This lever turns a pneumatic push into the swing of a gripper's fork. Datum is the fork's shaft, 25 mm in diameter, with an 8 × 7 mm key that stands 3 mm proud and points straight up when the fork is shut.

The cylinder pushes level, 97 mm above the shaft, with 1,680 N. Its 80 mm stroke has to swing the fork through 45°. It ends in a clevis with a 16 mm slot and a 16 mm pin. The lever passes through a 24 mm wide opening in a plate, and must not wander along the shaft. It moves twice for every bag, in dust, with little care. We build 800 a year.

An 80 mm stroke over 45° asks for a radius of 80 / (2 × sin 22.5°) = 104.5 mm, so I take 105. With the fork shut the lever leans 22.5° from the key, and it swings as far to the other side. The push then keeps at least 97 mm of leverage, or 163 N m, and has the full 105 mm in mid-swing: 176 N m.

The larger torque decides the material, as the fork may jam there. On the key it is 176 / 0.0125 = 14.1 kN, over a flank of 15 × 3 mm: 313 MPa. Mild steel would yield, so the lever is 42CrMo4, quenched and tempered.

It is 15 mm thick to enter the clevis. The hub has a 23 mm radius, which leaves 7 mm over the keyway. The 18 mm hole at the pin takes a plain bush, so wear falls on a cheap part. An M6 set screw opposite the key holds it along the shaft. The outline is laser cut and the keyway broached.

CAD program (CadQuery, mm):

```python
"""Fork lever, drawn flat: the shaft's axis is z, and the key points to +y, which is up when the fork is shut."""

import math
import cadquery as cq

SHAFT_D = 25
KEY = (8, 7, 18)
KEY_ROOF = 15.8
LEVER_R = 105
LEVER_T = 15
FORK_SWING = 45
BUSH = (16, 18, 15)


def polar(r, angle, centre=(0, 0)):
    return (
        centre[0] + r * math.cos(math.radians(angle)),
        centre[1] + r * math.sin(math.radians(angle)),
    )


LEVER_ANGLE = 90 - FORK_SWING / 2
LEVER_PIN = polar(LEVER_R, LEVER_ANGLE)


def fork_lever_blank():
    hub_r, tip_r = 23, 16
    spread = math.degrees(math.acos((hub_r - tip_r) / LEVER_R))
    right, left = LEVER_ANGLE - spread, LEVER_ANGLE + spread
    return (
        cq.Workplane("XY")
        .moveTo(*polar(hub_r, right))
        .lineTo(*polar(tip_r, right, LEVER_PIN))
        .threePointArc(polar(tip_r, LEVER_ANGLE, LEVER_PIN), polar(tip_r, left, LEVER_PIN))
        .lineTo(*polar(hub_r, left))
        .threePointArc(polar(hub_r, LEVER_ANGLE + 180), polar(hub_r, right))
        .close()
        .extrude(LEVER_T)
    )


def make_fork_lever():
    screw_hole = cq.Workplane("XZ", origin=(0, -23, LEVER_T / 2)).circle(6 / 2).extrude(-16)
    return (
        fork_lever_blank()
        .pushPoints([(0, 0)])
        .circle(SHAFT_D / 2)
        .cutBlind(LEVER_T)
        .pushPoints([(0, KEY_ROOF / 2)])
        .rect(KEY[0], KEY_ROOF)
        .cutBlind(LEVER_T)
        .pushPoints([LEVER_PIN])
        .circle(BUSH[1] / 2)
        .cutBlind(BUSH[2])
        .cut(screw_hole)
    )


result = make_fork_lever()
```
